We need the pin on which a delivery robot's wheel rocker swings. It stands out from one side of a fixed aluminium block, so it is loaded as a cantilever.

Measure from the block's outer face, outward positive. The block is 16 mm thick, from -16 to 0, with a 16 mm bore. The rocker turns on two bronze bushes of 16.03 mm bore; their flanges, 24 mm across, end at 4 and 38 mm. The rocker must turn freely but not wander sideways by more than 0.5 mm.

It rocks between -3.6° and +5° as the robot crosses sills. Take 1,000 N across the pin, acting 47 mm out from the block's face. Use is indoors, with some floor water. The rocker must come off with hand tools. We build 2,000 pins a year.

The load bends the pin most where it leaves the block: 1,000 N × 47 mm = 47 Nm. With a 15.97 mm diameter and a 6.8 mm drilled core at that point, the stress is about 122 MPa, which free-cutting steel bears.

It is turned from bar and zinc plated, since bare free-cutting steel would rust in the floor water; 15.97 mm is the size over the zinc. A 24 mm collar, 3.8 mm thick, seats on the block's face and keeps the inner bush flange clear of it. The spigot is 15.5 mm long, 0.5 mm less than the block, so a screw and washer at that end pull the collar tight instead of bottoming on the spigot.

The journal is 34.4 mm long for 34 mm of rocker and flanges. A washer clamped on its end therefore leaves 0.4 mm of side play. Both ends are tapped M8, 14 mm deep, and one screw frees the rocker from the pin. Small chamfers lead the pin into block and bushes.

CAD program (OpenSCAD, mm):

```openscad
// Pivot pin. A screw draws its collar (at z = 0) against the block; another holds the washer that keeps the arm on its journal.

$fn = 96;

POST_X = 98;
ARM_X = 127;
ARM_W = 30;
BUSH_BORE = 16;
BUSH_FLANGE_T = 2;
BLOCK_T = 16;
PIN_D = BUSH_BORE - 0.03;
COLLAR_D = 24;
PIVOT_PLAY = 0.2;
SPIGOT_L = BLOCK_T - 0.5;
JOURNAL_L = ARM_W + 2 * (BUSH_FLANGE_T + PIVOT_PLAY);
COLLAR_T = ARM_X - JOURNAL_L / 2 - POST_X - BLOCK_T / 2;
ROD_TAP = 14;
eps = 0.01;

// A blind hole on the axis, tapped to depth, with the drill's run-out and a lead-in.
module tap_hole(d, core_d, depth) {
    core = core_d / 2;
    drilled = depth + 5;
    rotate_extrude()
        polygon([
            [0, -eps],
            [d / 2 + 0.5 + eps, -eps],
            [d / 2, 0.5],
            [d / 2, depth],
            [core, depth],
            [core, drilled],
            [0, drilled + core * tan(31)]
        ]);
}

r = PIN_D / 2;
end = COLLAR_T + JOURNAL_L;
section = [
    [0, -SPIGOT_L],
    [r - 0.5, -SPIGOT_L],
    [r, 0.5 - SPIGOT_L],
    [r, 0],
    [COLLAR_D / 2, 0],
    [COLLAR_D / 2, COLLAR_T],
    [r, COLLAR_T],
    [r, end - 0.5],
    [r - 0.5, end],
    [0, end]
];

difference() {
    rotate_extrude() polygon(section);
    translate([0, 0, -SPIGOT_L]) tap_hole(8, 6.8, ROD_TAP);
    translate([0, 0, end]) mirror([0, 0, 1]) tap_hole(8, 6.8, ROD_TAP);
}
```
